Design the first arm of a table robot, between two vertical joints 425 mm apart. Datum: shoulder axis, z = 0 at the arm's underside, the elbow toward −x.

- Shoulder reducer, from below: 110 mm pilot, face at z 13, sixteen M5 on a 100 mm circle, one 4 mm dowel.
- Elbow reducer, from above: 70 mm pilot, face at z 52, sixteen M3 on a 62 mm circle, one 3 mm dowel. Its 90 mm body turns above z 69 and a 94 mm neck above z 83.
- A stop post with a 20 mm spigot, 9.5 mm long, stands on top at x −159, held by an M6 eyebolt. It may pass 13 kN sideways.
- On each axis a motor's M5 screw must be reachable.
- Two covers of 1.5 mm sheet: a 136 mm cap, flush with the top over the shoulder, on three M3 on a 127 mm circle; and one under the arm, on six M4 at x −159, −265 and −374, 34 mm to each side.

The pedestal's tower stands 93 mm behind the shoulder axis; other parts pass at z 94. At 106° to either side a flank of the arm lands on a plastic buffer on the tower, at x −79 and z 37, which has 8° to stop it from 386° a second. Loads: 300 N upward, 800 mm from the shoulder, 280 N m of shoulder torque, and 430 N upward on the eyebolt when it lifts the robot. 600 a year.

The arm must be stiff and light between two accurate seats. A box open at the bottom gives that and leaves a permanent die without cores, which 600 a year justify. The alloy is A356 in T6.

The plan follows the joints: 156 mm wide at the shoulder, 110 mm at the elbow, 88 mm deep. Walls are 6 mm, but 16 mm from the shoulder to the first rib; the roof is 8 mm, with two 9 mm ribs. Where the walls thin to 6 mm, 300 N gives about 191 N m and 8 MPa, so there stiffness rules, not strength.

At the shoulder's stops strength rules. Outstretched with 2 kg the arm has about 6 kg m², which at 386° a second is 136 J; 8° on a 75 mm lever is 10.5 mm, so the buffer presses with 13 kN on average. It lands on the flank about 12 mm from thick metal: over a strip 60 mm wide a 6 mm wall would bear some 430 MPa, and A356-T6 yields near 190. Both flanks are therefore 16 mm thick there, which brings it to about 61 MPa. While the buffer gives, 8° at 74 mm from the axis slides the contact 10 mm outward, so the thick wall runs on to the first rib. Held fast at the shoulder and propped at the rib, it then bears about 73 MPa, which leaves a factor of 2.6 for the peak. This costs 0.4 kg, close to the shoulder axis, where it hardly adds inertia.

The shoulder's web is 12 mm thick and the elbow's 10 mm. A 96 mm well clears the elbow's neck by 1 mm a side and leaves just under 5 mm of wall below the rounded top edge, the tightest place in the casting.

Both seats are milled with the faced underside as reference. An M12 plug hole on each axis lets the motor's screw out. The post's 20 mm socket lies over a rib, in a 30 mm boss that also holds the M6 thread.

The part in CadQuery (millimetres):

```python
"""Inner link."""

import math
import cadquery as cq


class Holes:
    """Like holes: their mouths, the way in, and the diameter and depth of bore or thread."""

    def __init__(self, at, way, d, depth, kind="drill", through=True):
        self.at = at
        self.way = way
        self.d = d
        self.depth = depth
        self.kind = kind  # drill, ream or tap
        self.through = through


class Reducer:
    """Hat-type strain wave unit with crossed roller bearing."""

    def __init__(self, out_d, h, out_circle, dowel):
        self.out_d = out_d
        self.h = h
        self.out_circle = out_circle
        self.dowel = dowel


def polar(r, angle, *z):
    return (r * math.cos(math.radians(angle)), r * math.sin(math.radians(angle)), *z)


def circle_of(d, count, z, x=0, start=0):
    return [(x + p[0], p[1], z) for p in (polar(d / 2, start + 360 * k / count) for k in range(count))]


def pairs(xs, y, z):
    return [(x, side * y, z) for x in xs for side in (-1, 1)]


def slope(angle):
    return math.tan(math.radians(angle))


UP = (0, 0, 1)
DOWN = (0, 0, -1)
PITCH = {3: 0.5, 4: 0.7, 5: 0.8, 6: 1, 8: 1.25, 12: 1.75}  # ISO 261 coarse
CLEAR = {3: 3.4, 4: 4.5, 5: 5.5, 6: 6.6, 8: 9}  # ISO 273 medium
DRAFT = 1.5
LEAD_IN = 0.5
INNER = 425
INNER_Z = 342
OUTER_Z = 436
J1_GEAR = Reducer(110, 44, 100, 4)
J2_GEAR = Reducer(70, 34, 62, 3)
OUTPUT_SCREWS = 16
OUTPUT_DOWEL = 180 / OUTPUT_SCREWS
DOWEL_HOLE = 7.5
EDGE_R = 3
SEAT_Z = 297
SEAT_H = 14
J1_GEAR_Z = SEAT_Z + SEAT_H
SHOULDER_R, ELBOW_R, INNER_H, INNER_EDGE = 78, 55, 88, 4
INNER_WALL, INNER_ROOF, RIB_T, RIBS = 6, 8, 9, (-159, -265, -374)
STOP_WALL = 16  # flanks from the shoulder to the first rib, which land on the tower's buffers
SHOULDER_WEB, SHOULDER_POCKET, SHOULDER_RING, ELBOW_WEB, ELBOW_WELL, ELBOW_POCKET, PILOT_H = 12, 114, 76, 10, 96, 88, 3
CAP_D, CAP_SEAT, SHEET_T, SHOULDER_SPOT, ELBOW_SPOT = 136, 136.6, 1.5, 111, 76
PAD_X = -159
PAD_POST_D = 20
PAD_SPIGOT_H, EYE_BOSS_D = 10, 30
SHOULDER_FACE = J1_GEAR_Z + J1_GEAR.h - INNER_Z
NECK_H = 8
ELBOW_FACE = OUTER_Z - NECK_H - J2_GEAR.h - INNER_Z
SHOULDER_HOLES = Holes(circle_of(J1_GEAR.out_circle, OUTPUT_SCREWS, SHOULDER_FACE), UP, CLEAR[5], SHOULDER_WEB)
ELBOW_HOLES = Holes(circle_of(J2_GEAR.out_circle, OUTPUT_SCREWS, ELBOW_FACE, -INNER), DOWN, CLEAR[3], ELBOW_WEB)
CAP_TAPS = Holes(circle_of(CAP_D - 9, 3, INNER_H - SHEET_T), DOWN, 3, 8, "tap", False)
BELLY_TAPS = Holes(pairs(RIBS, 34, 0), UP, 4, 10, "tap", False)
EYE_TAP = Holes([(PAD_X, 0, INNER_H - PAD_SPIGOT_H)], DOWN, 6, 16, "tap", False)
SHOULDER_DOWEL = Holes([polar(J1_GEAR.out_circle / 2, OUTPUT_DOWEL, SHOULDER_FACE)], UP, J1_GEAR.dowel, DOWEL_HOLE, "ream", False)
ELBOW_DOWEL = Holes(circle_of(J2_GEAR.out_circle, 1, ELBOW_FACE, -INNER, OUTPUT_DOWEL), DOWN, J2_GEAR.dowel, DOWEL_HOLE, "ream", False)
SHOULDER_PLUG, ELBOW_PLUG = Holes([(0, 0, SHOULDER_FACE)], UP, 12, SHOULDER_WEB, "tap"), Holes([(-INNER, 0, ELBOW_FACE)], DOWN, 12, ELBOW_WEB, "tap")
FLANK = math.degrees(math.acos((ELBOW_R - SHOULDER_R) / INNER))  # direction the +y flank faces


def drill(part, *sets):
    """Cuts holes into the part. A blind thread is drilled three pitches deeper, a blind reamed hole 1 mm."""
    for holes in sets:
        way = holes.way[2]
        mouths = cq.Workplane("XY", origin=(0, 0, -way)).pushPoints(holes.at)
        part = part.cut(mouths.circle(holes.d / 2).extrude(way * (holes.depth + 1)))
        if holes.kind == "tap" and not holes.through:
            pitch = PITCH[holes.d]
            part = part.cut(mouths.circle((holes.d - pitch) / 2).extrude(way * (holes.depth + 1 + 3 * pitch)))
        elif holes.kind == "ream" and not holes.through:
            part = part.cut(mouths.circle(holes.d / 2 - 0.1).extrude(way * (holes.depth + 2)))
    return part


def bore(part, d, z0, z1, x=0):
    return part.cut(cq.Workplane("XY", origin=(x, 0, z0)).circle(d / 2).extrude(z1 - z0))


def cast_pocket(d, x, floor, mouth):
    """A round, drafted pocket with a blended floor."""
    return (
        cq.Workplane("XZ", origin=(x, 0, 0))
        .polyline([(0, floor), (d / 2, floor), (d / 2 + abs(mouth - floor) * slope(DRAFT), mouth), (0, mouth)])
        .close()
        .revolve(360, (0, 0), (0, 1))
        .edges(cq.selectors.RadiusNthSelector(0))
        .fillet(EDGE_R)
    )


def bay(x0, x1, wall):
    """Closed outline between two ribs, a wall's thickness inside the flanks."""
    nx, ny = polar(1, FLANK)
    y0, y1 = ((SHOULDER_R - wall - x * nx) / ny for x in (x0, x1))
    return [(x0, -y0), (x1, -y1), (x1, y1), (x0, y0), (x0, -y0)]


def inner_bays():
    return (
        cq.Sketch()
        .polygon(bay(RIBS[0] + RIB_T / 2, 0, STOP_WALL))
        .polygon(bay(RIBS[1] + RIB_T / 2, RIBS[0] - RIB_T / 2, INNER_WALL))
        .polygon(bay(RIBS[2] + RIB_T / 2, RIBS[1] - RIB_T / 2, INNER_WALL))
        .circle(SHOULDER_RING, mode="s")
        # turned so that the circle's seam lies within the rib
        .push([cq.Location(cq.Vector(PAD_X, 0, 0), cq.Vector(0, 0, 1), 90)])
        .circle(EYE_BOSS_D / 2, mode="s")
        .reset()
        .vertices()
        .fillet(8)
        .reset()
    )


def inner_casting():
    bays = (
        cq.Workplane("XY")
        .placeSketch(inner_bays())
        .extrude(INNER_H - INNER_ROOF, taper=DRAFT)
        .faces(">Z")
        .edges()
        .fillet(EDGE_R)
    )
    (x0, y0), (x1, y1) = polar(SHOULDER_R, FLANK), polar(ELBOW_R, FLANK)
    return (
        cq.Workplane("XY")
        .moveTo(x0, -y0)
        .threePointArc((SHOULDER_R, 0), (x0, y0))
        .lineTo(x1 - INNER, y1)
        .threePointArc((-INNER - ELBOW_R, 0), (x1 - INNER, -y1))
        .close()
        .extrude(INNER_H, taper=DRAFT)
        .faces(">Z")
        .edges()
        .fillet(INNER_EDGE)
        .cut(bays)
        .cut(cast_pocket(SHOULDER_POCKET, 0, SHOULDER_FACE + SHOULDER_WEB + 2, INNER_H))
        .cut(cast_pocket(ELBOW_POCKET, -INNER, ELBOW_FACE - ELBOW_WEB - 2, 0))
    )


def rim(part, z, d):
    return part.edges("%CIRCLE").filter(lambda e: abs(e.Center().z - z) < 0.01 and abs(2 * e.radius() - d) < 0.01)


web = SHOULDER_FACE + SHOULDER_WEB
link = inner_casting()
link = bore(link, J1_GEAR.out_d, 0, SHOULDER_FACE)
link = bore(link, SHOULDER_SPOT, web, web + 10)
link = bore(link, CAP_SEAT, INNER_H - SHEET_T, INNER_H)
link = bore(link, ELBOW_WELL, ELBOW_FACE + PILOT_H, INNER_H, -INNER)
link = bore(link, J2_GEAR.out_d, ELBOW_FACE, INNER_H, -INNER)
link = bore(link, ELBOW_SPOT, 0, ELBOW_FACE - ELBOW_WEB, -INNER)
link = bore(link, PAD_POST_D, INNER_H - PAD_SPIGOT_H, INNER_H, PAD_X)
link = link.newObject(link.faces("<Z").val().outerWire().Edges()).chamfer(LEAD_IN)
for z, d in ((0, J1_GEAR.out_d), (ELBOW_FACE + PILOT_H, J2_GEAR.out_d), (INNER_H, PAD_POST_D)):
    link = rim(link, z, d).chamfer(LEAD_IN)
link = drill(link, SHOULDER_HOLES, ELBOW_HOLES, SHOULDER_DOWEL, ELBOW_DOWEL, SHOULDER_PLUG, ELBOW_PLUG, CAP_TAPS, BELLY_TAPS, EYE_TAP)

result = link
```
